A small cap fills the middle of the glowing ring on the robot's right ear. It hides the lamp behind the ring's clear back plate and sends stray light back into that plate, so that the rim glows and the middle doesn't.

The recess has a flat floor, broken only at the ring's centre by a polished cone, 3 mm across and 1.3 mm deep, that turns the lamp's light into the plate. The recess's rim stands 5.8 mm above the floor. At the floor its corners, rearwards and upwards from the ring's centre, are (-7.5, -13), (3.6, -13), (5.7, -6.7), (10.5, -4.1), (10.5, 13) and (-7.5, 13) mm. In that order they are rounded to radii of 2, 0.15, 6, 0.15, 3 and 2 mm. The walls open slightly outwards. The cap must stay below the rim, where knocks don't reach it, and a child must not be able to pull it out. There is no load beyond a pushing finger. We need 100,000 a year.

White ABS does both optical jobs: it hides the lamp and reflects its light. I mould it as a shallow cup, open towards the plate.

The outline follows the recess with 0.05 mm to spare at the floor, so the cap centres itself and the glue line stays thin. Its sides lean in while the recess opens, which leaves a fine, even gap at the face.

The cup is 3.8 mm high and so lies 2 mm below the rim. Walls of about 1.5 mm and a roof of 1.4 mm are nearly equal, so the visible face cools without a sink mark. The edge of the face is bevelled. Glue holds it, since a snap would need undercuts in a piece this small and give a fingernail something to work on.

CAD program (build123d, mm):

```python
"""Right ear centre."""

import math
from collections import namedtuple
from functools import cache
from build123d import *

DRAFT = 0.02
Form = namedtuple("Form", "way outside room pegs bores", defaults=(None, (), ()))


class Way(namedtuple("Way", "u v h origin", defaults=((0, 0, 0),))):
    def __call__(self, u, v, h):
        return Vector(self.origin) + Vector(self.u) * u + Vector(self.v) * v + Vector(self.h) * h

    def along_u(self):
        return Way(self.v, self.u, self.h, self.origin)

    def raised(self, h):
        return Way(self.u, self.v, self.h, tuple(self(0, 0, h)))


def sideways(side):
    return Way((0, 1, 0), (0, 0, 1), (side, 0, 0))


def join(*solids):
    add(list(solids), clean=False)


def cut(*solids):
    add(list(solids), clean=False, mode=Mode.SUBTRACT)


def outline(way, corners, h, grow=0):
    """A closed wire at height h through corners (u, v, radius), offset outward by grow."""
    spots = [Vector(*c[:2]) for c in corners]
    hand = math.copysign(1, sum(a.cross(b).Z for a, b in zip(spots, spots[1:] + spots[:1])))
    bends = []
    for k, spot in enumerate(spots):
        a, b = (spot - spots[k - 1]).normalized(), (spots[(k + 1) % len(spots)] - spot).normalized()
        spot = spot + (a + b).cross(Vector(0, 0, hand)) * (grow / (1 + a.dot(b)))
        r = corners[k][2] if len(corners[k]) > 2 else 0
        if r:
            r, half = max(r + grow * math.copysign(1, a.cross(b).Z * hand), 0.15), math.acos(a.dot(b)) / 2
            bend = [spot - a * r * math.tan(half), spot + (b - a).normalized() * r * (1 / math.cos(half) - 1), spot + b * r * math.tan(half)]
        bends.append([way(p.X, p.Y, h) for p in (bend if r else [spot])])
    edges = []
    for bend, following in zip(bends, bends[1:] + bends[:1]):
        edges += [Edge.make_three_point_arc(*bend)] if len(bend) > 1 else []
        edges.append(Edge.make_line(bend[-1], following[0]))
    return Wire(edges)


def stack(way, corners, *levels):
    """An outline carried through levels (h, grow)."""
    return Solid.make_loft([outline(way, corners, h, grow) for h, grow in levels], ruled=True)


def pad(way, corners, h0, h1, grow=0, true_at=None, draft=DRAFT):
    """A drafted extrusion that narrows along the pull; it has the outline's size at true_at."""
    true_at = h0 if true_at is None else true_at
    return stack(way, corners, *((h, grow - draft * (h - true_at)) for h in (h0, h1)))


def moulded(form):
    with BuildPart() as piece:
        add(form.outside)
        if form.room:
            cut(form.room)
        if form.pegs:
            join(*form.pegs)
        if form.bores:
            cut(*form.bores)
    return piece.part


EAR = [(-11.5, -17, 6), (6.5, -17, 4), (9, -9.5, 2), (14.5, -6.5, 4), (14.5, 17, 7), (-11.5, 17, 7)]
EAR_RIM = 4.2


@cache
def ear_centre_form():
    """A white cap in the ring's recess; it hides the lamp and throws its light back into the plate."""
    way = sideways(1)
    with BuildPart() as outside:
        join(stack(way, EAR, (0, 0.15 - EAR_RIM), (3, 0.1 - EAR_RIM), (3.8, -EAR_RIM - 1)))
    with BuildPart() as room:
        join(pad(way, EAR, -1, 2.4, -EAR_RIM - 1.3))
    return Form(way, outside.part, room.part)


def make_left_ear_centre():
    return moulded(ear_centre_form())


piece = make_left_ear_centre()

with BuildPart() as other:
    add(piece.mirror(Plane.YZ), clean=False)

result = other.part
```
